The shoulder housing of our classroom robot arm has a service window on top, through which a technician tensions the base belt. Please design what closes it. The window is 98 × 94 mm. Behind it, two bolt wells of 13 mm also open upward and must be covered. From the base axis, with x to the rear, the window runs from x 22 to 120, and the wells stand at x 167, y ±39.

The housing has a flat milled seat round all this: 179 × 111 mm, corner radius 10.5, centred on x 97, and 2 to 4.3 mm deep because the cast top slopes. M4 threads are at x 15, y ±46 and x 178, y ±20. Someone may lean on it with 200 N. It is used indoors, opened a few times a year, and seen by everyone. We need 150 a year.

A flat seat and a flat opening call for a flat plate, so this is laser cut from 5052-H32 sheet and painted with the housing's colour. There is nothing to bend and no tool to pay for.

The plate is 178 × 110 mm with 10 mm corners, which leaves 0.5 mm all round in the seat for paint and for lifting it out. It covers the window and both wells in one piece.

At 2.5 mm thick it takes a leaning hand easily. Taken roughly as a strip across the 94 mm window, 200 N gives a moment of 4,700 N mm on a section modulus of 102 mm³, or 46 MPa, about a quarter of what the sheet bears before it yields.

The four holes are 4.5 mm for M4 screws, so that cut holes and drilled threads needn't match closely. The front pair is wide apart and the rear pair narrow, as the threads are, so the lid can't go on back to front.

CAD program (CadQuery, mm):

```python
"""Lid. Closes the service window on top of the shoulder housing. The origin is the middle of its underside, at x 97 from the base axis."""

import cadquery as cq

CLEAR = {2: 2.2, 3: 3.4, 4: 4.5, 5: 5.5, 6: 6.6, 8: 9}
LID = (178, 110)
LID_X = 97
LID_T = 2.5
LID_SCREWS = [(15, -46), (15, 46), (178, -20), (178, 20)]


result = (
    cq.Workplane("XY")
    .rect(*LID)
    .extrude(LID_T)
    .edges("|Z")
    .fillet(10)
    .faces(">Z")
    .workplane(origin=(0, 0, LID_T))
    .pushPoints([(x - LID_X, y) for x, y in LID_SCREWS])
    .hole(CLEAR[4])
)
```
